We need the short shaft that turns the leadscrew of a lathe, 300 a year. Measure from the left face of its left bearing; minus is left, inside the oil-splashed gearbox.

Two 6004 bearings (20 x 42 x 12) sit at 0 to 12 and 46 to 58 mm, with housing shoulders between them. They alone locate the shaft endwise. A lip seal for 20 mm runs at 60 to 67 mm.

The leadscrew's 20 mm bore covers 68 to 99 mm. A 2 mm brass pin at 83 mm drives it and shears at 14 N m; a lengthwise slot in the screw keeps thrust off it.

A gear 29.4 mm long, bore 20.05 mm with a 6 mm keyway, is put on from the left and slides between -83 and -26 mm. A separate shaft in line ends in a shoulder at -90.2 mm, and its 11.95 mm tip, reaching to -78.2 mm, needs a bearing in ours.

Six neighbours share this shaft: a sliding gear, two bearings, a seal, the leadscrew and the tip of another shaft. All but the tip fit on 20 mm, so it is a plain C45 bar, turned and ground, 187 mm long, with bearing seats 0.01 mm larger.

Circlips on the outer sides of the two bearings hold it both ways against the housing's shoulders. The left end has no collar, so the gear can slide on.

A 12 mm reamed bore in that end carries the other shaft's tip. It is 13 mm deep and stops 3 mm before the key seat. If it ran on, only 0.5 mm of steel would remain beneath the key. The seat takes a 56 mm key, and the gear still covers 21 mm of it at the left end of its stroke.

The pin hole is 1.98 mm, so the brass pin stays tight here and moves only in the screw's slot.

The model, in CadQuery:

```python
"""Lead output shaft.

z = 0 is the shaft's left end, 90 mm left of the brief's datum, and z runs to the right.
Places along the bed count from the lathe's left end; the brief's datum lies at 473 there.
"""

import cadquery as cq

KEY = {20: (6, 6, 3.5, 2.8)}  # by shaft: width, height, depth in the shaft, in the hub
BEARING = {6004: (20, 42, 12)}
CIRCLIP = {20: (19, 1.2, 4, 2.6)}  # by shaft: groove, thickness, lug, back
PRESS = 0.02
K5 = 0.01
ROD_START = 541
SHEAR_PIN = 2
LEAD_SEATS_X = (473, 519)
BOX_CLIPS = {"leadscrew": (LEAD_SEATS_X[0] - CIRCLIP[20][1], LEAD_SEATS_X[1] + BEARING[6004][2])}
OUTPUT_X = (383, 570)


def clip_groove(shaft, z):
    groove, thick, _, _ = CIRCLIP[shaft]
    return (
        cq.Workplane("XY", origin=(0, 0, z - 0.05))
        .circle(shaft / 2 + 1)
        .circle(groove / 2)
        .extrude(thick + 0.1)
    )


def keyseat(shaft, middle, long):
    width, _, deep, _ = KEY[shaft]
    return (
        cq.Workplane("YZ", origin=(shaft / 2 - deep, 0, middle))
        .slot2D(long, width, 90)
        .extrude(deep + 1)
    )


def feed_shaft(xs, seats, journals=(), pin=None, clips=()):
    """A ground shaft of 20 with its key seats and its bearing seats k5; all given along the bed. pin: diameter and place."""
    shaft = cq.Workplane("XY").circle(10).extrude(xs[1] - xs[0]).faces("<Z or >Z").edges().chamfer(0.5)
    for x in journals:
        shaft = shaft.union(
            cq.Workplane("XY", origin=(0, 0, x + 0.5 - xs[0])).circle((20 + K5) / 2).extrude(11)
        )
    for x in clips:
        shaft = shaft.cut(clip_groove(20, x - xs[0]))
    for middle, long in seats:
        shaft = shaft.cut(keyseat(20, middle - xs[0], long))
    if pin:
        shaft = shaft.cut(
            cq.Workplane("XZ", origin=(0, 0, pin[1] - xs[0]))
            .circle((pin[0] - PRESS) / 2)
            .extrude(11, both=True)
        )
    return shaft


shaft = feed_shaft(OUTPUT_X, [(OUTPUT_X[0] + 44, 56)], LEAD_SEATS_X, (SHEAR_PIN, ROD_START + 15), BOX_CLIPS["leadscrew"])
result = shaft.cut(cq.Workplane("XY").circle(12 / 2).extrude(13))
```
